The carriage joins a ball nut and four guide blocks to a column that stands above a covered linear axis. Heights are from the axis's underside, lengths from the carriage's nut end.

- Guide blocks: tops at 34 mm, centred ±39 mm across, 32 and 108 mm along; M4 threads on 26 x 26 mm.
- Nut: axis at 40 mm, body 28 x 37 mm, six M5 screws on a 38 mm circle, grease hole 27 mm along.
- Fixed walls stand 57.5 to 67.5 mm from the centre, up to 48 mm. A fixed cover, ±53 mm wide, starts at 60 mm and peaks at 74.5 mm; its inside peaks at 72 mm.
- A bearing housing, 40 mm wide with its top at 58 mm, enters the far end by up to 21 mm. Its rubber end stop, 26 mm across around the screw and 8 mm proud, meets the carriage 116.5 mm along.
- The column's foot has M6 screws at ±62.5 mm, 15 and 125 mm along, and pins at 40 mm.
- Two M3 screws each hold a sensor flag on the outside at +68 mm across (61 mm high, 61 and 79 mm along) and a cable chain's bracket at -68 mm (56 mm high, 104 and 116 mm along).
- Loads: 2,160 N of thrust from the nut; a crash into an end stop pushes with 3.5 kN and pitches with 510 N m.
- 300 a year.
- The nut is greased with the cover on.

The section has to pass through the gap between wall and cover, then rise outside the cover. That shape is constant along the travel, so it is extruded in 6063-T6 and machined only at its seats.

The deck runs from 34 to 58.5 mm. It leaves 1 mm beside the wall and 1.5 mm under the cover. Wings 11 mm thick rise to 79 mm, 4.5 mm above the cover's peak. A 40 mm wide rib below the deck leaves 6 mm of metal under the nut's bore.

At 140 mm long, the carriage covers both pairs of guide blocks. Pitching loads each block with 510 / (2 x 0.076) = 3.4 kN, shared by four M4 screws. Their heads sit 20 mm above the blocks, so 25 mm screws take 5 mm of thread.

A pocket 42 mm wide in the far end, with its roof at 59 mm, clears the bearing housing; the raised middle keeps 9 mm above it. A drilled way leads from a nipple thread on one wing to the nut's grease hole.

CAD program (CadQuery, mm):

```python
"""X carriage."""

import math
import cadquery as cq

METRIC = {3: (0.5, 3.4, 6), 4: (0.7, 4.5, 8), 5: (0.8, 5.5, 9.5), 6: (1, 6.6, 11)}  # ISO 4762: pitch, clearance, counterbore
LEAD_IN = 0.4
NUT_FLANGE = 10
GREASE_AT = 27
GREASE_HOLE = 3
FLOAT = 0.5
WIDTH, WALL, TOP, AXIS, LIP = 135, 10, 48, 40, 60
CARRIAGE = 140
INNER, OUTER, WING_TOP = 57, 68, 79
HUMP, CREST = 30, 68
SEAT = 34
CORE = 116.5
SCREW_D = 16
NUT = (28, 37)
NUT_CIRCLE = 38
NUT_SCREW = 5
NUT_ANGLES = (0, 45, 135, 180, 225, 315)
NUT_SCREWS = 20
BLOCK = (40, 18)
BLOCK_SCREW = 4
BLOCK_SCREW_SEAT = 54
DIE_R = 0.5
GAP = 1.5
POCKET_R = 6.5
TAP_DEPTH = 12
SIDE_TAP_DEPTH = 5.6
DOWEL = 5
DOWEL_LENGTH = 10
BOTH = (-1, 1)
DRILL_POINT = 0.3  # length of a 118 degree point for each mm of diameter


def mirrored(half):
    return [*half, *[(-x, y) for x, y in reversed(half)]]


def polar(radius, angle):
    return radius * math.cos(math.radians(angle)), radius * math.sin(math.radians(angle))


def rows(x, ys):
    return [(side * x, y) for y in ys for side in BOTH]


def tap_holes(body, plane, points, d, depth):
    """Threaded holes, with the core drilled two pitches deeper."""
    pitch = METRIC[d][0]
    return (
        body.copyWorkplane(plane)
        .pushPoints(points).hole(d, depth)
        .pushPoints(points).hole(d - pitch, depth + 2 * pitch)
    )


# The winged section
half, shelf = WIDTH / 2 - WALL - 1, LIP - GAP
section = mirrored([
    (BLOCK[0] / 2, AXIS - 20), (BLOCK[0] / 2, SEAT), (half, SEAT), (half, TOP + GAP), (OUTER, TOP + GAP),
    (OUTER, WING_TOP), (INNER, WING_TOP), (INNER, shelf), (HUMP + (CREST - shelf) / 2, shelf), (HUMP, CREST),
])
rounded = [(half, TOP + GAP), (OUTER, TOP + GAP), (INNER, shelf), (HUMP, CREST)]
carriage = (
    cq.Workplane("XZ")
    .polyline(section).close()
    .moveTo(0, AXIS).circle(SCREW_D / 2 + 1)
    .extrude(-CARRIAGE)
    .edges("|Y")
    .filter(lambda e: any(math.dist((abs(e.Center().x), e.Center().z), p) < 0.01 for p in rounded))
    .fillet(2 * DIE_R)
)

# Room under the deck for the bearing block
pocket = (
    cq.Workplane("XY")
    .box(BLOCK[0] + 2, CARRIAGE + 2 * POCKET_R - CORE, AXIS + BLOCK[1] + 1, centered=(True, False, False))
    .edges("|Z").fillet(POCKET_R)
    .translate((0, CORE, 0))
)
carriage = carriage.cut(pocket)

# Wing screws and dowels
wing_mid = (INNER + OUTER) / 2
wing_tops = cq.Workplane("XY", origin=(0, 0, WING_TOP))
carriage = tap_holes(carriage, wing_tops, rows(wing_mid, (15, 125)), 6, TAP_DEPTH)
carriage = (
    carriage.copyWorkplane(wing_tops)
    .pushPoints(rows(wing_mid, [40]))
    .cskHole(DOWEL, DOWEL + 2 * LEAD_IN, 90, DOWEL_LENGTH / 2 + 1)
)

# Ball nut and its screws
front = cq.Workplane("XZ", origin=(0, 0, AXIS))
nut_bolts = [polar(NUT_CIRCLE / 2, angle) for angle in NUT_ANGLES]
carriage = tap_holes(carriage, front, nut_bolts, NUT_SCREW, NUT_SCREWS - NUT_FLANGE + 1.2)
carriage = (
    carriage.copyWorkplane(front)
    .pushPoints([(0, 0)])
    .cskHole(NUT[0], NUT[0] + 2 * LEAD_IN, 90, NUT[1] + FLOAT)
)

# Guide block screws, inner and outer rows
_, clearance, counterbore = METRIC[BLOCK_SCREW]
block_screws = [p for x in (26, 52) for p in rows(x, (19, 45, 95, 121))]
carriage = (
    carriage.copyWorkplane(cq.Workplane("XY", origin=(0, 0, CREST)))
    .pushPoints(block_screws)
    .cboreHole(clearance, counterbore, CREST - BLOCK_SCREW_SEAT, CREST - SEAT)
)

# Flag screws on the right wing, chain bracket screws on the left
right = cq.Workplane("YZ", origin=(OUTER, 0, 0))
left = cq.Workplane("ZY", origin=(-OUTER, 0, 0))
carriage = tap_holes(carriage, right, [(61, 61), (79, 61)], 3, SIDE_TAP_DEPTH)
carriage = tap_holes(carriage, left, [(TOP + 8, 104), (TOP + 8, 116)], 3, SIDE_TAP_DEPTH)

# the core hole runs on into the top of the nut's seat
grease_d, grease_z = 6, 54.5
core_d, onward = grease_d - METRIC[grease_d][0], OUTER - GREASE_HOLE
grease = (
    cq.Workplane("XY", origin=(-OUTER, GREASE_AT, grease_z))
    .polyline([
        (0, 0), (0, grease_d / 2), (7, grease_d / 2), (7, core_d / 2),
        (onward, core_d / 2), (onward + DRILL_POINT * core_d, 0),
    ])
    .close()
    .revolve(360, (0, 0, 0), (1, 0, 0))
)
carriage = carriage.cut(grease)

result = carriage
```
